- Job: the handhold on the back of a walking exoskeleton. A therapist walking behind steadies the wearer with it.
- Datum: the centre of four posts on the pack, x across, y up.
- Posts: at x ±79, y ±81 mm. Their ends are 13 mm across, tapped M6, and stand 38 mm off the pack.
- A holder for the hand control is screwed on the outer face with two M4 screws at x ±50, y +81 mm.
- Load: 500 N pulled straight back, at the middle of any side. It also lifts the 24.2 kg set.
- The hand may take hold from above, below or either side. No sharp edges.
- Indoor use, wiped clean.
- 100 a year.

A hand may come from any direction, so the handle is a closed ring, about 182 by 185 mm, over all four posts. It is milled from 6061 plate and anodised; at 100 a year no mould or die is needed.

The bars are 13 mm thick and about 19 to 22 mm wide, with 4 mm rounded edges for the palm. They are solid, and the handle weighs about 430 g. Grooves 12 mm wide and 10 mm deep in the underside would save about 150 g, but their rims would lie just where the fingers close round the bars, and near the ends of the lower one the wall toward the opening would thin to a sharp lip about 1 mm thick. With 500 N at the middle of the lower side, the slimmest, the moment is 500 × 158 / 4 = 20 N m, which gives about 42 MPa in the solid section, well under the yield of 6061-T6.

The M4 threads at ±50 mm are blind and 9 mm deep. Counterbores sink the M6 heads and leave 6.5 mm under them.

The counterbores' rims have a 0.5 mm chamfer, since the brief rules out sharp edges. The ring's outer corners have a radius of 12 mm, which keeps the rims on the flat face. With 18 mm the bars' rounded edge would run into the lower two counterbores, about 0.5 mm below the face, and the chamfer would miss the rim there.

CAD program (CadQuery, mm):

```python
"""Handle. The origin lies 450 below the centre of the four posts; z = 0 is the underside, which rests on them, and z points away from the pack."""

import math
import cadquery as cq

PITCH = {3: 0.5, 4: 0.7, 5: 0.8, 6: 1, 8: 1.25, 10: 1.5, 18: 1}
CLEAR = {3: 3.4, 4: 4.5, 5: 5.5, 6: 6.6, 8: 9}
HANDLE_X = 79
HANDLE_Y = (369, 531)
HANDLE_BAR = 22
HANDLE_THICK = 13
HANDLE_EDGE = 4
HANDLE_SCREWS = [(x, y) for x in (-HANDLE_X, HANDLE_X) for y in HANDLE_Y]
HANDLE_CORNER, HANDLE_RIM = 12, 0.5  # the outer corners' radius keeps the counterbores' chamfered rims on the flat face
CRADLE_SCREWS = (-50, 50)
HANDLE_SEAT = 6.5


def outline(*corners):
    """A closed polygon; a corner's third number is its radius."""
    points, stops = [cq.Vector(c[0], c[1]) for c in corners], []
    for k, (_, _, radius) in enumerate(corners):
        here = points[k]
        back, on = (points[k - 1] - here).normalized(), (points[(k + 1) % len(points)] - here).normalized()
        half = math.acos(back.dot(on)) / 2
        reach, bulge = radius / math.tan(half), radius / math.sin(half) - radius
        stops.append((here + back * reach, here + (back + on).normalized() * bulge, here + on * reach))
    end = stops[0][0]
    wire = cq.Workplane("XY").moveTo(end.x, end.y)
    for start, middle, following in stops:
        if (start - end).Length > 1e-6:
            wire = wire.lineTo(start.x, start.y)
        wire = wire.threePointArc(middle.toTuple()[:2], following.toTuple()[:2])
        end = following
    return wire.close()


def both_sides(*corners):
    """The corners of an outline that is symmetric about the y axis, from those of its right half."""
    return [*corners, *[(-c[0], *c[1:]) for c in reversed(corners) if c[0]]]


def tapped(body, places, d, depth):
    """Blind threads, with the tap drill two pitches deeper."""
    return (
        body.pushPoints(places).hole(d, depth)
        .pushPoints(places).hole(d - PITCH[d], depth + 2 * PITCH[d])
    )


(low, high), half = HANDLE_Y, HANDLE_BAR / 2
outer = both_sides(
    (0, low - half + 7, 300),
    (HANDLE_X + half + 1, low - half - 1, HANDLE_CORNER),
    (HANDLE_X + half - 4, (low + high) / 2, 300),
    (HANDLE_X + half + 1, high + half, HANDLE_CORNER),
)
inner = both_sides(
    (0, low + half + 4, 320),
    (HANDLE_X - half + 2, low + half - 2, 16),
    (HANDLE_X - half - 2, (low + high) / 2, 320),
    (HANDLE_X - half + 2, high - half, 16),
)
part = (
    outline(*outer).extrude(HANDLE_THICK)
    .cut(outline(*inner).extrude(HANDLE_THICK))
    .faces("|Z").edges().fillet(HANDLE_EDGE)
)
part = (
    part.faces(">Z").workplane(origin=(0, 0, HANDLE_THICK))
    .pushPoints(HANDLE_SCREWS).hole(CLEAR[6])
    .pushPoints(HANDLE_SCREWS).cskHole(11, 11 + 2 * HANDLE_RIM, 90, HANDLE_THICK - HANDLE_SEAT)
)
part = tapped(part, [(x, high) for x in CRADLE_SCREWS], 4, 9)

result = part
```
